- Four of these stick out from the front of a soccer robot and keep the ball before its kick plate.
- Datum: the front face of a steel upright, 6 mm thick and 20 mm wide; distances run forward.
- Fixing: an M6 × 16 screw from behind, through a slot 6.6 mm wide. The finger's height is set by sliding it.
- Ball: 220 mm across. At rest it touches the kick plate at 14 mm. No more than 73 mm of it may lie behind the front end of the guides.
- Front end: a rubber buffer 15 mm across and 22 mm long, with an M6 stud 8 mm long.
- Load: up to 150 N sideways at the buffer's end, when the robot pushes against another.
- Yearly need: 120.

The rule allows guides up to 14 + 73 = 87 mm long. A 45 mm finger with its 22 mm buffer reaches 67 mm, so 53 mm of the ball lies between them, with room to spare.

Pushing sideways, 150 N at 67 mm makes 10 N m at the upright. A body of 17 mm sees about 21 MPa there. The joint matters more, since one screw in a slot holds it. The foot therefore widens to 19 mm, so that it bears well on both sides of the slot. The screw's pull is then 10 N m / 9.5 mm = 1.1 kN, which a tightened M6 holds.

Both ends have M6 threads 12 mm deep. The screw enters 10 mm and the stud 8 mm. The front edge has a 1 mm chamfer behind the buffer. I turn the finger from 303 stainless bar, which keeps its surface when it is knocked and needs no paint.

The part in CadQuery (millimetres):

```python
"""Finger."""

import cadquery as cq

PITCH = {3: 0.5, 4: 0.7, 5: 0.8, 6: 1, 8: 1.25, 10: 1}  # M10 is a fine thread
FINGER_THREAD = 12
FINGER_D = 17
FINGER_L = 45


def turned(profile):
    """A round piece from the corners (diameter, z) of its half section."""
    return (
        cq.Workplane("XZ")
        .polyline([(d / 2, z) for d, z in profile])
        .close()
        .revolve(360, (0, 0, 0), (0, 1, 0))
    )


def tapped(size, depth):
    """Blind threads, drilled three pitches deeper."""
    d = round(size - PITCH[size], 1)
    drill = depth + 3 * PITCH[size]
    return turned(
        [(0, 0), (size, 0), (size, -depth), (d, -depth), (d, -drill), (0, -drill - 0.3 * d)]
    )


FINGER_OUTSIDE = [(FINGER_D - 2, FINGER_L), (FINGER_D, FINGER_L - 1), (FINGER_D, 5), (FINGER_D + 2, 4), (FINGER_D + 2, 0)]

thread = tapped(6, FINGER_THREAD)

finger = (
    turned([(0, FINGER_L)] + FINGER_OUTSIDE + [(0, 0)])
    .cut(thread.translate((0, 0, FINGER_L)))
    .cut(thread.mirror("XY"))
)

result = finger
```
